Two belt drives on the side of a robot's forearm need a lid. Measure from the wrist's bend axis and from the forearm's milled face.

- The face is an oval: radius 110 mm round the axis and 105 mm round a point 308 mm behind it. Its opening is 14 mm smaller all round.
- Twelve M5 threads, 15 mm deep, lie 7.5 mm inside the edge: four round each end, at 28° and 84° to both sides of the centre line, and two along each side, at thirds of the 308 mm.
- A gasket, 1.6 mm when squeezed, lies between.
- Inside, screw heads stand up to 37.1 mm above the face. A roller 94 mm behind the axis reaches 88 mm from the centre line, up to 34 mm high.
- The lid swings with the arm, meets dust, spatter and knocks, and keeps out water jets.
- Fitters take it off to set the belts.
- Volume: 300 a year.

A deep oval shell at the end of a long arm should be light and stiff. I sand cast it in A356: a pattern is cheap enough for 300 a year, and a die is not.

The lid stands 42 mm high with a 5 mm roof. Inside it is 37 mm deep; with the gasket this gives 38.6 mm, 1.5 mm above the highest screw. The outside corner has a 23 mm radius, so knocks glance off, and the inside one 11 mm, which still clears the roller. The walls have draft and are about 14 mm thick, as wide as the gasket's land. Only the rim and the screw heads' seats are milled flat.

Twelve notches in the side let the M5 heads bear 21 mm above the rim. The screws are then long enough to stretch and keep the gasket squeezed, and a straight driver reaches them all. Behind each notch only 2.1 mm of wall is left, so the casting must be centred by its inside for milling; otherwise a shifted mould could let the cutter through and water in.

The model, in CadQuery:

```python
"""Wrist cover. The bend axis is the y axis, and the forearm runs back toward -x. Its milled face is at y = -148, and the lid stands off it toward -y."""

import math
import cadquery as cq

DRAFT = 1.2  # degrees, outside; the inside has 1.5
STOCK = 4  # allowed for over a milled face; this casting has 3 on its rim
GASKET = 1.6
M5_CLEAR, M5_SINK = 5.5, 10


def side(y):
    """The plane at that y, as seen from the near side: its x is x and its y is z."""
    return cq.Workplane("XZ", origin=(0, y, 0))


def polar(r, angle):
    return r * math.cos(math.radians(angle)), r * math.sin(math.radians(angle))


def belt(plane, circles, grow=0.0):
    """The outline round two (x, y, radius) circles on the x axis, counter-clockwise."""
    (x0, _, r0), (x1, _, r1) = circles
    lean = (r1 - r0) / (x1 - x0)
    rise = math.sqrt(1 - lean**2)
    r0, r1 = r0 + grow, r1 + grow
    return (
        plane.moveTo(x0 - r0 * lean, r0 * rise)
        .threePointArc((x0 - r0, 0), (x0 - r0 * lean, -r0 * rise))
        .lineTo(x1 - r1 * lean, -r1 * rise)
        .threePointArc((x1 + r1, 0), (x1 - r1 * lean, r1 * rise))
        .close()
    )


COVER_Y = -148
COVER_RIM = 14
COVER_DEPTH = 42
COVER_OUTLINE = [(-308, 0, 105), (0, 0, 110)]


def rim_spots(outline, inset, ends, between):
    """Screws round an oval's rim: at these angles on each end, and so many along each side."""
    (x0, _, r0), (x1, _, r1) = outline
    arcs = [(x + way * polar(r - inset, a)[0], polar(r - inset, a)[1]) for x, r, way in ((x0, r0, -1), (x1, r1, 1)) for a in ends]
    return arcs + [(x0 + (x1 - x0) * k / (between + 1), way * (r0 + (r1 - r0) * k / (between + 1) - inset)) for k in range(1, between + 1) for way in (1, -1)]


COVER_SCREWS = rim_spots(COVER_OUTLINE, 7.5, (-84, -28, 28, 84), 2)
COVER_FACE, COVER_SEAT, COVER_SKIN = COVER_Y - GASKET, COVER_Y - GASKET - 21, 5


def cover_outside():
    block = belt(side(COVER_FACE + 3), COVER_OUTLINE, 0.5).extrude(COVER_DEPTH + 3, taper=DRAFT)
    return block.faces("<Y").edges().fillet(23)


def cover_room():
    block = belt(side(COVER_FACE + 3), COVER_OUTLINE, -COVER_RIM).extrude(COVER_DEPTH + 3 - COVER_SKIN, taper=1.5)
    return block.faces("<Y").edges().fillet(11)


cover = cover_outside().cut(cover_room())

# rim
cover = cover.cut(side(COVER_FACE).center(-152, 0).rect(546, 236).extrude(-(STOCK + 1)))

# seats for screw heads, open toward the rim
notch = cq.Sketch().rect(24 + M5_SINK, M5_SINK).vertices().fillet(M5_SINK / 2 - 0.01)
for x, z in COVER_SCREWS:
    way = cq.Vector(x - min(max(x, COVER_OUTLINE[0][0]), 0), 0, z).normalized()
    plane = cq.Plane(cq.Vector(x, COVER_SEAT, z) + way * 12, xDir=way, normal=(0, -1, 0))
    cover = cover.cut(cq.Workplane(plane).placeSketch(notch).extrude(22))

# screw holes
cover = cover.copyWorkplane(side(COVER_SEAT)).pushPoints(COVER_SCREWS).hole(M5_CLEAR)

result = cover
```
